In each paw of a toy puppy, a catch must let a roller turn forward and stop it turning back. Taking the roller's axle as datum, the catch swings on a 2.5 mm pin 10.5 mm aft and 6 mm up, between two faces 2.4 mm apart. It works on an acetal ratchet with ten teeth between radii of 3.6 and 4.5 mm, whose steep flanks face aft at the top; a post stops it after 12° of lift. A forced leg can put 9 N on the tread at 9 mm radius, which is 20 N at a tooth. To save cost there is to be no spring. Dust gets in. Left and right paws together take 400,000 a year.

Without a spring, the pawl has to fall by its own weight and then pull itself in. Its pin lies aft and above, so the nose rests on top of the ratchet. A steep flank pushes the nose aft, along a line that passes about 2 mm below the pin, and this turns the nose further into the tooth.

The arm is about 3.5 mm deep and 2 mm thick. The push runs about 2.5 mm below its middle and bends it: 20 × 2.5/4.1 = 12 MPa, plus 3 MPa of compression. The tooth's flank leans about 5° further aft than the nose, so at first only the edge of its tip bears. PA6 yields there at about 50 MPa, until 20/(2 × 50) = 0.2 mm of the face bears. The dent is then about 0.02 mm deep, which the catch can stand. PA6 also runs well against the acetal ratchet.

The 2.7 mm bore is loose on the pin, so that friction and fine dust do not hold up so light a part. Long hair still could. The pawl is a plain flat profile, so one injection-moulded piece serves left and right paws.

The model, in FreeCAD:

```python
"""Pawl. It lies on the ratchet by its own weight. The origin is its pin."""

from math import cos, radians, sin

import FreeCAD as App
import Part
from FreeCAD import Vector

PEG_D = 2.5
RATCHET_R = (3.6, 4.5)
RATCHET_Z = (4.3, 6.3)
PAWL_AT = (10.5, 6)
PAWL_BACK = 2.4


def polar(r, angle, z=0):
    return Vector(r * cos(radians(angle)), r * sin(radians(angle)), z)


nose = polar(RATCHET_R[0] + 0.06, 82.5) - Vector(*PAWL_AT, 0)
height = RATCHET_Z[1] - RATCHET_Z[0]

# the hub's seam lies inside the arm
hub = Part.makeCylinder(2.5, height)
hub.rotate(Vector(0, 0, 0), Vector(0, 0, 1), 180)

points = [
    nose,
    nose + Vector(2.2, 1.2, 0),
    Vector(-1.5, -1, 0),
    Vector(0, PAWL_BACK, 0),
    Vector(nose.x + 1.5, PAWL_BACK, 0),
    nose + Vector(0.15, 3, 0),
]
arm = Part.Face(Part.makePolygon(points + [points[0]])).extrude(Vector(0, 0, height))

pawl = hub.fuse(arm).removeSplitter()
pawl = pawl.cut(Part.makeCylinder(PEG_D / 2 + 0.1, height + 2, Vector(0, 0, -1)))

result = pawl
Part.show(result)
```
